On each side of a drone's landing gear, two tubular legs stand one behind the other. This part ties them partway up, so that they share a landing with forward drift.

- Legs: parallel, 16 mm outside, axes 240 mm apart. The part meets both at right angles.
- From each leg an M4 screw points at the other leg and stands 8.3 mm proud of the leg's surface.
- The thin leg walls must not be dented where the part bears on them.
- Load: 400 N, push or pull, along the part.
- Grass, mud and rain; people will lift the drone by it.
- Yearly need: 800.

I take a solid 10 mm bar of 6061-T6. A thin tube would need end plugs for the screws; the bar is simply tapped M4 at both ends, with 3 mm of metal round the thread. The tapping runs 13 mm in from the end faces, which clears the screws' 8.3 mm.

A flat end would touch a round leg along one line and dent it. Both ends are therefore milled to a 16 mm hollow that fits the leg. The bar is sawn 0.3 mm short of the hollow's full width, which leaves a small flat instead of a feather edge.

Strength is ample: 400 N on the 66 mm² left round the thread is 6 MPa, and a bar of this length buckles only above 6 kN. Lifting the drone by it bends the bar instead: 400 N across the middle of the 224 mm between the legs, well over the loaded drone's weight, makes about 230 MPa. The bar bears that too, as it yields at about 275 MPa in temper T6. It weighs about 47 g.

The part in FreeCAD (millimetres):

```python
"""Brace."""

import math
import FreeCAD as App
import Part
from FreeCAD import Vector

LEG_D = 16
BRACE_D = 10
BULKHEAD_X = (110, -130)
SMA_D = 6.35
SMA_PITCH = 25.4 / 36
PITCHES = {3: 0.5, 4: 0.7, 5: 0.8, SMA_D: SMA_PITCH, 12: 1}


def tapped(at, along, size, thread):
    return Vector(*at), Vector(*along), round(size - PITCHES[size], 1), thread + 3 * PITCHES[size], size, thread


def drill(piece, bores):
    """Drilled and tapped holes in the piece."""
    for at, along, d, depth, tap, thread in bores:
        piece = piece.cut(Part.makeCylinder(d / 2, depth, at, along).fuse(
            Part.makeCone(d / 2, 0, 0.3 * d, at + along * depth, along)))
        piece = piece.cut(Part.makeCylinder(tap / 2, thread, at, along))
    return piece


BRACE_SPAN = BULKHEAD_X[0] - BULKHEAD_X[1]
BRACE_HALF = BRACE_SPAN / 2 - math.sqrt(LEG_D ** 2 - BRACE_D ** 2) / 2 - 0.3
BRACE_BORES = [tapped((way * BRACE_HALF, 0, 0), (-way, 0, 0), 4, 13) for way in (1, -1)]

brace = Part.makeCylinder(BRACE_D / 2, 2 * BRACE_HALF, Vector(-BRACE_HALF, 0, 0), Vector(1, 0, 0))
for x in (BRACE_SPAN / 2, -BRACE_SPAN / 2):
    brace = brace.cut(Part.makeCylinder(LEG_D / 2, 2 * BRACE_D, Vector(x, 0, -BRACE_D)))
brace = drill(brace, BRACE_BORES)

result = brace.removeSplitter()
Part.show(result)
```
